A battery basket hangs behind a flat partition, and one corner piece on each side joins them. Y is measured aft from the partition's rear face, X outward from the outer face of the basket's side wall, Z from mid-height.

- Partition, 3 mm: four M4 screws come from the front at X -7, Z ±5 and ±15.
- Basket wall, 3 mm: it begins at Y 8. Four sunk M4 screws come from inside at Y 20, Z ±11 and ±23.
- The battery slides down inside the basket with its front at Y 8 and must not catch on anything, on its way in or out. Below Z -33 the basket has a front sheet with its inner face at Y 2, and the battery can shift forward as far as that.
- Load: 128 N upward at Y 234 from a leg on the basket.
- Outdoors, wet with spray.
- Quantity: 2,000 a year, for left and right.

All eight screws arrive from the far side of thin sheets, so this piece must hold the threads. The leg's push makes 128 N × 0.234 m = 30 N·m, which pulls the lowest partition screw with about 340 N if the piece pivots on its top edge. Seven millimetres of 6061 give an M4 thread plenty of length for that.

An angle with a constant section suits extrusion. It is sawn to 58 mm. One leg lies against the partition and ends at Y 7, so it stays clear of the battery. The other runs outside the basket wall to Y 29.

The first leg reaches 11 mm past the wall's inner face, where a square end would catch the pack. Both ends are therefore ramped over 12 mm, down to 0.8 mm. One ramp serves the way in, the other the way out. Ends and holes are symmetrical about mid-height, so the same piece turns over for the other side.

The part in build123d (millimetres):

```python
"""Partition bracket. The leg inside the basket is ramped at both ends, so that the battery slides past it.

The brief's X 0 lies at x = 135 here and its Y 0 at y = 80; the piece is built with its mid-height at z = 0.
"""

from build123d import *

SIDES = (1, -1)
PARTITION_Y = 80
ANGLE_T, ANGLE_Z, ANGLE_X, ANGLE_Y, ANGLE_RAMP = 7, (222, 280), 121, 109, (0.8, 12)
ANGLE_SCREW_X, ANGLE_SCREW_Z, ANGLE_BOLT_Y, ANGLE_BOLT_Z = 128, (236, 246, 256, 266), 100, (228, 240, 262, 274)
BASKET_X = 135
UP = (0, 0, 1)


def outline(points, radius=0):
    """A face through corners (x, y) or (x, y, radius)."""
    turn = sum(a[0] * b[1] - a[1] * b[0] for a, b in zip(points, [*points[1:], points[0]]))
    face = Face(Wire.make_polygon([tuple(p[:2]) for p in points[::1 if turn > 0 else -1]]))
    for p in points:
        if r := p[2] if len(p) > 2 else radius:
            face = face.fillet_2d(r, [face.vertices().sort_by_distance((*p[:2], 0))[0]])
    return face


def between(a, b, share):
    return tuple(u + (v - u) * share for u, v in zip(a, b))


def at(point, out=UP):
    """A place on a face, with z along the way out of it."""
    return Plane(point, z_dir=out).location


def angle_section():
    x, y, t = BASKET_X, PARTITION_Y, ANGLE_T
    return outline([(ANGLE_X, y), (x + t, y, 4), (x + t, ANGLE_Y), (x, ANGLE_Y), (x, y + t, 1), (ANGLE_X, y + t)], 0.5)


ANGLE_MIDDLE, ANGLE_HALF = sum(ANGLE_Z) / 2, (ANGLE_Z[1] - ANGLE_Z[0]) / 2
ANGLE_THREADS = [*[at((ANGLE_SCREW_X, PARTITION_Y, z - ANGLE_MIDDLE), (0, -1, 0)) for z in ANGLE_SCREW_Z],
                 *[at((BASKET_X + ANGLE_T, ANGLE_BOLT_Y, z - ANGLE_MIDDLE), (1, 0, 0)) for z in ANGLE_BOLT_Z]]


def angle_ramp(s):
    """The line (y, z) of the ramp at one end, run on past the metal."""
    tip, heel = (PARTITION_Y + ANGLE_RAMP[0], s * ANGLE_HALF), (PARTITION_Y + ANGLE_T, s * (ANGLE_HALF - ANGLE_RAMP[1]))
    return between(tip, heel, -0.1), between(tip, heel, 1.3)


with BuildPart() as bracket:
    extrude(angle_section(), ANGLE_HALF, both=True)
    with BuildSketch(Plane.YZ.offset(BASKET_X)):
        add([outline([tip, heel, (heel[0], tip[1])]) for tip, heel in map(angle_ramp, SIDES)])
    extrude(amount=ANGLE_X - BASKET_X, mode=Mode.SUBTRACT)
    with Locations(*ANGLE_THREADS):
        Hole(4 / 2, ANGLE_T)

result = bracket.part
```
